- One of two plain bearings for a sliding steering rack.
- The rack measures 24.96 mm. Its teeth take up 50 degrees to each side of the +y direction; the rest is plain and ground.
- It slides 31 mm each way and never turns.
- The seat is a 32 mm bore in an aluminium housing, with 24.9 mm free from the housing's end to the pinion's pocket.
- Side load: up to 2.3 kN, toward the teeth or away from them, at peak steering force only.
- Greased at assembly, behind rubber bellows.
- 600 a year are needed.

The rack's teeth would scrape a full bore, so the bush must bear on the plain part alone. A 22 mm relief, milled 3.5 mm off centre, frees 57 degrees to each side of +y. The teeth need 50. A wall of 1.5 mm remains behind it.

Phosphor bronze tolerates edges, shock and thin grease. On the back, 2,300 N over 25 × 20 mm is 4.6 MPa. Toward the teeth only two narrow lands carry, about 82 mm² in all, so the peak is 28 MPa. It is brief, and well below what bronze yields at.

The bush is turned from hollow bar. Its outside is 32.05 mm for a press fit, its bore 25.04 for 0.08 mm of play before it is pressed in. Its inner end has chamfers of 0.5 mm outside and in the bore. They lead in the press, and the rack as it reaches the second bush. It enters the first by the outer end, whose edge is square; there the rack's own 1 mm chamfer leads it in.

The part in CadQuery (millimetres):

```python
"""Rack bush. Greased bronze. It bears on the rack's plain back and sides; the teeth pass through the relief at +y, by which the press mandrel clocks it."""

import cadquery as cq

RACK_BUSH = (25, 32, 20)
TOOTH_RELIEF, RACK_BUSH_PRESS, RACK_BUSH_PLAY, RACK_LEAD = (22, 3.5), 0.05, 0.04, 0.5  # relief: diameter, offset; it frees 57 degrees each way, and the teeth take 50


def rack_bush_profile():
    """The outside and the bore, each from the end that goes in first."""
    (bore, outside, length), lead = RACK_BUSH, RACK_LEAD
    r, seat = (bore + RACK_BUSH_PLAY) / 2, (outside + RACK_BUSH_PRESS) / 2
    return [(seat - lead, 0), (seat, lead), (seat, length)], [(r + lead, 0), (r, lead), (r, length)]


outside, bore = rack_bush_profile()
bush = cq.Workplane("XZ").polyline(outside + bore[::-1]).close().revolve(360, (0, 0, 0), (0, 1, 0))
relief = cq.Workplane("XY").center(0, TOOTH_RELIEF[1]).circle(TOOTH_RELIEF[0] / 2).extrude(RACK_BUSH[2])

result = bush.cut(relief)
```
